In our pump head a hand lever turns a shaft, and this cam on the shaft's rear end raises and lowers the pressure block that the shaft runs in.

- Lift: 13.8 mm over a swing of 186.5°. When shut, the cam must stand 12° past dead centre, so that the tube's push keeps the head closed.
- Shaft: a knurled seat 7.04 mm across and 5 mm long, ending at a 9.5 mm shoulder. The cam's angle to the lever is set in a jig.
- Frame: a flat bronze strip above and a flat plastic track below, 24.2 mm apart. The space between them is 39 mm wide and 5.5 mm deep along the shaft.

The tube pushes the cam against the strip with 100 N. A hard tube can call for 2.75 N m at the shaft. The cam is greased, but a split tube may wet it. Plan for 3,000 a year.

The cam works between two parallel flats, so it has to be equally wide at every angle. A round disc with its hole off centre does that. It moves the block both up and down without a spring, and it can be turned from bar. I use 303 stainless, which cuts freely and withstands a wet head.

The hole is 7 mm off centre. From 12° past one dead centre to 5.5° short of the other, the lift is 7 × (cos 12° + cos 5.5°) = 13.8 mm.

The disc is 24 mm across, which leaves 0.2 mm of play in the frame. At its thinnest the rim is 12 − 7 − 3.5 = 1.5 mm. A 22 mm disc would leave only 0.5 mm round a pressed joint.

It is 5 mm thick, the full length of the shaft's seat. The 7 mm hole is 0.04 mm smaller than the seat and is pressed over the knurl. Both rims have 0.3 mm chamfers, so no sharp edge runs on the bronze.

The part in OpenSCAD (millimetres):

```openscad
// Cam.

$fn = 96;

CAM_D = 24;
CAM_T = 5;
CAM_BORE = 7;
THROW = 7;
CHAMFER = 0.3;
eps = 0.01;

// Plain holes, or pins, from z0 to z1.
module rounds(places, d, z0, z1) {
    for (p = places)
        translate([p[0], p[1], z0])
            cylinder(d = d, h = z1 - z0);
}

// Disc with both rims chamfered.
module disc(d, t, c) {
    rotate_extrude()
        polygon([
            [0, 0],
            [d / 2 - c, 0],
            [d / 2, c],
            [d / 2, t - c],
            [d / 2 - c, t],
            [0, t]
        ]);
}

difference() {
    disc(CAM_D, CAM_T, CHAMFER);
    rounds([[-THROW, 0]], CAM_BORE, -eps, CAM_T + eps);
}
```
